The front end of a robot's tubular drive shaft needs a gear that drives an equal one, module 1.5 with 40 teeth and 12 mm wide, 60 mm to the side. Measured back from the gear's front face, the shaft (24.56 mm outside, 20 mm bore) begins at 16 mm. At 39 mm stands the shaft's own bearing, whose inner ring is 32 mm across and must be the only ring touched. A second shaft passes through the middle at its own speed; its bearing, 15 × 28 × 7 mm, and its seal, 17 × 26 × 6 mm, need seats here. Another wheel runs 3 mm ahead, and behind the teeth the room is a 72 mm bore. Peak torque is 28 N m at up to 625 rpm, in oil. Make 1,000 a year.

One turned piece does three jobs: gear, hub and housing for the inner shaft's bearing and seal. The teeth sit at the front, 63 mm over their tips. The front opens with a 28 mm bearing seat 7 mm deep, then a 26 mm seal seat to 15 mm. A sharp corner at the start of the seal seat could shave the seal's rubber as it is pressed in, so the seat begins with a lead-in 1 mm long and 0.3 mm deep; the 6 mm seal still fits behind it, and 0.7 mm of shoulder is left for the bearing.

Behind them a 24.5 mm bore grips the tube over 23 mm. A key would cut through much of the tube's 2.3 mm wall, so I rely on the press fit. An interference of 0.06 mm gives about 68 MPa and, at a friction of 0.12, some 170 N m against 28.

The hub is 38 mm across. Its last 3 mm step down to 31.5 mm, so it bears only on the bearing's inner ring.

The load is light for the size, so tempered 42CrMo4 is enough. The bores are ground first and the teeth hobbed on them, which keeps both shafts and the teeth on one axis.

The part in CadQuery (millimetres):

```python
"""Shaft gear."""

import math
import cadquery as cq

LEAD = 0.5  # lead-in chamfers


class Gear:
    def __init__(self, module, teeth, width, shift=0):
        self.module = module
        self.teeth = teeth
        self.width = width
        self.shift = shift

    @property
    def tip(self):
        return self.module * (self.teeth + 2 + 2 * self.shift)


def polar(radius, angle):
    return radius * math.cos(angle), radius * math.sin(angle)


WRIST_GEAR = Gear(1.5, 40, 12)
BACKLASH = 0.06  # of the module
OUTER_GEAR_SEAT = 24.5
INNER_SEATS = [(28, 7), (26, 15)]  # diameter, and depth from the front face: the inner shaft's bearing, and its seal
SEAL_LEAD = (0.3, 1)  # lead-in at the mouth of the seal's seat, which spares its rubber: depth and length
FRONT_CARRIER_X = 1044
SHAFT_GEAR_X = 1083


def flank(gear):
    """Points (radius, half angle of the tooth) of a 20 degree involute: root, foot of the flank, its middle, tip."""
    module, pitch, pressure = gear.module, gear.module * gear.teeth / 2, math.radians(20)
    base, middle = pitch * math.cos(pressure), pitch + gear.shift * module

    def involute(r):
        a = math.acos(min(base / r, 1))
        return math.tan(a) - a

    def half(r):
        return (math.pi / 2 + 2 * gear.shift * math.tan(pressure) - BACKLASH) / gear.teeth + involute(pitch) - involute(r)

    root, foot = middle - 1.25 * module, max(base, middle - module)
    return [(root, half(foot) + 0.22 * module / root)] + [(r, half(r)) for r in (foot, middle, middle + module)]


def toothed(gear):
    """A solid with spur teeth; one tooth is centred on +x."""
    points = flank(gear)
    root, root_angle = points[0]
    step = 2 * math.pi / gear.teeth
    outline = cq.Workplane("XY").moveTo(*polar(root, -root_angle))
    for k in range(gear.teeth):
        rise, fall = ([polar(r, k * step + side * a) for r, a in points] for side in (-1, 1))
        outline = (
            outline.lineTo(*rise[1])
            .threePointArc(rise[2], rise[3])
            .lineTo(*fall[3])
            .threePointArc(fall[2], fall[1])
            .lineTo(*fall[0])
        )
        if k < gear.teeth - 1:
            outline = outline.lineTo(*polar(root, (k + 1) * step - root_angle))
    return outline.close().extrude(gear.width)


def tooth_gaps(gear):
    """What spur teeth leave of the blank's rim."""
    return cq.Workplane("XY").circle(gear.tip / 2 + 2).extrude(gear.width).cut(toothed(gear))


gear = WRIST_GEAR
tip, collar, end = gear.tip / 2, 38 / 2, 31.5 / 2
shoulder, top = 36, SHAFT_GEAR_X - FRONT_CARRIER_X
(bearing, mouth), (seal, seal_floor) = [(d / 2, z) for d, z in INNER_SEATS]
bore = OUTER_GEAR_SEAT / 2
deep, length = SEAL_LEAD

# half section: radius, height
profile = [
    (tip - LEAD, 0),
    (tip, LEAD),
    (tip, gear.width - LEAD),
    (tip - LEAD, gear.width),
    (collar, gear.width),
    (collar, shoulder - LEAD),
    (collar - LEAD, shoulder),
    (end, shoulder),
    (end, top - LEAD),
    (end - LEAD, top),
    (bore + LEAD, top),
    (bore, top - LEAD),
    (bore, seal_floor),
    (seal, seal_floor),
    (seal, mouth + length),
    (seal + deep, mouth),
    (bearing, mouth),
    (bearing, LEAD),
    (bearing + LEAD, 0),
]

wheel = cq.Workplane("XZ").polyline(profile).close().revolve(360, (0, 0, 0), (0, 1, 0))
result = wheel.cut(tooth_gaps(gear))
```
